When a fuse switch opens under load, an arc follows the blade out of its contact. This housing holds the steel plates that divide the arc and directs the hot gas. Sizes are in mm from the mouth and from the deck that it lies on.

- It holds eight plates, each 34 wide, 31.5 deep and 1 thick, parallel to the deck. They go in through the mouth and must not rattle.
- A blade 6 thick rises through the deck and out at the front, reaching up to 22 in from the mouth.
- Two clasps on the deck, inner faces 41 apart, stand from 4.3 to 16.3 behind the mouth and catch at height 25.3. They don't stop it sliding backward.
- Two posts on the deck, 8 wide, 22.5 high and centred 30 apart, stand 0.1 before the mouth. They keep the chute and its plates from sliding out that way.
- The cover's inside slopes at 45 degrees: depth plus height must stay below 74.
- The hand is in front, so gas must leave at the back, low down.
- Yearly need: 60,000.

The housing must insulate close to an arc and hold plates in narrow grooves. I mould it in PA6-GF30 V0, with the core drawn out through the mouth.

That direction suits the grooves. They are 1.6 mm wide at the mouth, and 0.5 degree of draft on each side closes them to about 1.05 mm at the far end, where the 1 mm plates have only 0.05 mm of play. The pitch is 2.8 mm, so 1.8 mm of air lies between plates.

The front has an 8 mm slot, 25 mm long, for the blade. The back is closed except for seven slots 2.2 mm wide, low down along the deck, which lead gas backward, low behind the hand. Some gas will also leave by the blade's slot, behind the cover.

The chute is 53 mm long and 25 mm high. A square rear corner would give 78 mm, over the limit of 74; rounded to R15 it gives 69 mm. A flange 4 mm thick and 44 mm wide at the mouth bears on the clasps and stops the chute sliding back.

The part in build123d (millimetres):

```python
"""Arc chute. Drawn standing on its mouth; its shut, rounded back turns the gas away from the hand, out through slots along the deck."""

from build123d import *

DRAFT = 0.5
WALL = 2.5
PLAY = 0.3
BLADE_SLOT = 8
CHUTE_HALF = 20
CHUTE_H = 25
CHUTE_L = 53
CHUTE_R = 15
CHUTE_STEP = 34
CHUTE_FLANGE = 4
CHUTE_BORE = 15.7
CHUTE_VENTS, CHUTE_VENT_W, CHUTE_VENT_TOP = range(-12, 13, 4), 2.2, 12
PLATE_W = 34
PLATE_L = 31.5
PLATE_NOTCH = 25
PLATES, PLATE_FIRST, PLATE_PITCH, PLATE_GROOVE = 8, 2.2, 2.8, 1.6  # the grooves' draft closes them on the plates' far ends
CUT = Mode.SUBTRACT
APART = Mode.PRIVATE


def about(middle, half):
    return middle - half, middle + half


def outline(points, radius=0, grow=0):
    """A polygon with rounded corners, made larger all round by grow."""
    with BuildSketch() as shape:
        Polygon(*points, align=None)
        if grow:
            offset(amount=grow, kind=Kind.INTERSECTION)
        if radius:
            fillet(shape.vertices(), radius + grow)
    return shape.sketch


def drafted(sketch, z, mode=Mode.ADD, taper=DRAFT):
    """Extrudes a sketch from z[0], where it has its size, to z[1], narrowing by the draft."""
    solid = extrude(sketch, abs(z[1] - z[0]), taper=taper, mode=APART)
    return add(Pos(Z=z[0]) * (solid if z[1] > z[0] else solid.mirror(Plane.XY)), mode=mode)


def block(x, y, z, mode=Mode.ADD, taper=DRAFT, radius=0):
    (x0, x1), (y0, y1) = sorted(x), sorted(y)
    return drafted(outline([(x0, y0), (x1, y0), (x1, y1), (x0, y1)], radius), z, mode, taper)


def plate_heights():
    return [PLATE_FIRST + k * PLATE_PITCH for k in range(PLATES)]


def chute_room():
    """The inside of an arc chute, with the grooves of its plates and the blade's slot."""
    with BuildPart() as room:
        block(about(0, CHUTE_BORE), (-1, CHUTE_H - 2), (0, CHUTE_L - WALL))
        fillet(room.edges().group_by(Axis.Z)[-1].sort_by(Axis.Y)[-1], CHUTE_R - WALL)
        block(about(0, BLADE_SLOT / 2), (0, CHUTE_H + 1), (0, PLATE_NOTCH))
        for y in plate_heights():
            block(about(0, PLATE_W / 2 + PLAY), about(y, PLATE_GROOVE / 2), (0, PLATE_L + PLAY))
    return room.part


with BuildPart() as chute:
    block(about(0, CHUTE_HALF - 2), (0, CHUTE_H), (0, CHUTE_L))
    fillet(chute.edges().group_by(Axis.Z)[-1].sort_by(Axis.Y)[-1], CHUTE_R)
    block(about(0, CHUTE_HALF), (0, CHUTE_H), (0, CHUTE_STEP))
    block(about(0, CHUTE_HALF + 2), (0, CHUTE_H), (0, CHUTE_FLANGE))
    add(chute_room(), mode=CUT)
    for x in CHUTE_VENTS:
        block(about(x, CHUTE_VENT_W / 2), (WALL, CHUTE_VENT_TOP), (CHUTE_L, CHUTE_L - 2 * WALL), CUT)

result = chute.part
```
